In a combination lock this ring decides whether the bolt comes out: a tooth 4.6 mm wide, reaching radius 8.15, must pass at 90° when the dial is on its letter or up to 6° off, and be held against 1,500 N one 36° step away. Measured from its face toward the lock's head, it fills 2.8 mm between two sliding disks and covers a wire spring lying in the lower one; it turns on a 12.5 mm tube, and when slid 2.1 mm toward the head it must go over keys 3.2 mm wide at 180° and 1.8 mm at 0°, to radius 7.15. The dial drives it through ten notches, 2.4 mm wide to radius 10.35 and evenly spaced, with one at 90° whenever a letter is set, in a 19.1 mm bore from 1.25 to 2.75 mm up, and must be free of it after that slide; below the bore there is 20.8 mm of room, rain gets in, and 1.2 million are needed a year.

The tooth bears on only a few square millimetres, about 6.3 at the worst letter, so 1,500 N makes some 238 MPa. That calls for metal, and the number needed calls for die casting: zinc, tumbled and passivated.

The gate is 6.4 mm wide, 0.9 mm more than the tooth on each side, which gives the 6° of tolerance. It reaches radius 8.5 and leaves a 0.9 mm roof under the 18.8 mm hub. Elsewhere the 12.8 mm bore leaves up to 1.75 mm of ring behind the tooth.

Five bosses, 2.1 mm wide, fit every second notch and end 2.7 mm up. After the 2.1 mm slide they are 0.65 mm below the notches. Their 0.7 mm lead-ins find the notches again on the way back. A 20.4 mm flange, 0.8 mm thick, covers the spring. Two recesses in the bore clear the tube's keys by 0.15 mm a side.

CAD program (CadQuery, mm):

```python
"""Gate ring. Holds a tooth of the bolt unless its gate stands over the tube's slot."""

from math import cos, radians, sin, sqrt
import cadquery as cq

LETTERS = 10
STEP = 360 / LETTERS
TUBE_D = 12.5
LUG_AT = 7.15
WIDE_LUG = 3.2
NARROW_LUG = 1.8
PLAY = 0.15
LEAD_IN = 0.3
GATE_L = 2.8
HUB_D, FLANGE_D, FLANGE_T = 18.8, 20.4, 0.8
GATE_W = 6.4
GATE_AT = 8.5
BOSSES, BOSS_W, BOSS_L, BOSS_AT, BOSS_LEAD_IN = 5, 2.1, 1.9, 10.15, 0.7


def radial(angle, z):
    """A plane that looks outward at this angle, with its x round the ring and its y along the axis."""
    a = radians(angle)
    return cq.Plane(origin=(0, 0, z), xDir=(-sin(a), cos(a), 0), normal=(cos(a), sin(a), 0))


def keyed(d, length, *keys):
    """A cylinder with round-topped keys: (angle, width, radius reached)."""
    body = cq.Workplane("XY").circle(d / 2).extrude(length)
    for angle, width, reach in keys:
        side = sqrt(reach**2 - (width / 2) ** 2)
        key = (
            cq.Workplane("XY")
            .moveTo(0, -width / 2)
            .lineTo(side, -width / 2)
            .threePointArc((reach, 0), (side, width / 2))
            .lineTo(0, width / 2)
            .close()
            .extrude(length)
        )
        body = body.union(key.rotate((0, 0, 0), (0, 0, 1), angle))
    return body


def dog(angle, width, reach, length, lead_in):
    """A boss that points outward at this angle, with a lead-in at its upper end."""
    plan = (
        cq.Workplane(radial(angle, 0))
        .polyline([
            (-width / 2, 0),
            (width / 2, 0),
            (width / 2, length - lead_in),
            (width / 2 - lead_in, length),
            (-width / 2 + lead_in, length),
            (-width / 2, length - lead_in),
        ])
        .close()
        .extrude(reach + 1)
    )
    return cq.Workplane("XY").circle(reach).extrude(length).faces(">Z").edges().chamfer(LEAD_IN).intersect(plan)


def lugs(grow=0):
    return [(180, WIDE_LUG + 2 * grow, LUG_AT + grow), (0, NARROW_LUG + 2 * grow, LUG_AT + grow)]


def ring_bore(gate_w):
    """The hole of a ring on the tube: two lug recesses and the gate."""
    return keyed(TUBE_D + 2 * PLAY, GATE_L, *lugs(PLAY), (90, gate_w, GATE_AT))


ring = (
    cq.Workplane("XY")
    .circle(FLANGE_D / 2)
    .extrude(FLANGE_T)
    .union(cq.Workplane("XY").circle(HUB_D / 2).extrude(GATE_L))
)
boss = dog(90 + STEP, BOSS_W, BOSS_AT, FLANGE_T + BOSS_L, BOSS_LEAD_IN)
for i in range(BOSSES):
    ring = ring.union(boss.rotate((0, 0, 0), (0, 0, 1), i * 360 / BOSSES))

result = ring.cut(ring_bore(GATE_W))
```
